Close the hub of a mower's front caster so that grass and mud stay off its bearing and axle nut. The hub has a round well 8.5 mm deep, 44.0 mm across at its floor and 44.2 mm at its mouth; from the floor an axle end stands up 5.5 mm in the centre, with a nut 13 mm across flats and 4 mm high. The wheel rolls outdoors and is hosed down, a caretaker must get at the nut with a screwdriver and close the well again without new fasteners, and 8,000 are needed a year.

A lid that comes out and goes back without fasteners has to hold by its own spring. The cap is therefore moulded in soft TPE and made larger than its well: 45.2 mm near the top against 44.2 mm at the mouth. It squeezes in, seals all round, and can be levered out with a screwdriver.

The rim is widest near the top, so the grip is firmest at the mouth, where dirt would enter. The foot narrows to 43.2 mm and leads the cap in by hand.

It is a shallow cup 9 mm high that stands on the well's floor. Its edge is then flush with the hub and its middle 0.5 mm proud, so little catches the grass. The top is 1.8 mm thick, which leaves 7.2 mm inside: 1.7 mm over the axle end. The side wall is about 2 mm, thin enough to give when pressed in.

The part in CadQuery (millimetres):

```python
"""Caster cap."""

import cadquery as cq

CASTER_CAP = 22

r = CASTER_CAP
height = 9
dome = 0.5

cap = (
    cq.Workplane("XZ")
    .polyline([
        (0, height),
        (r / 3, height),
        (r - 0.8, height - dome),
        (r + 0.6, height - dome - 1),
        (r + 0.45, 1),
        (r - 0.4, 0),
        (r - 1.6, 0),
        (r - 1.8, height - dome - 1.8),
        (r / 3, height - 1.8),
        (0, height - 1.8),
    ])
    .close()
    .revolve(360, (0, 0), (0, 1))
    # inner corner between the skirt and the dome
    .edges(cq.selectors.NearestToPointSelector((0, 0, height - dome - 1.8)))
    .fillet(1)
)

result = cap
```
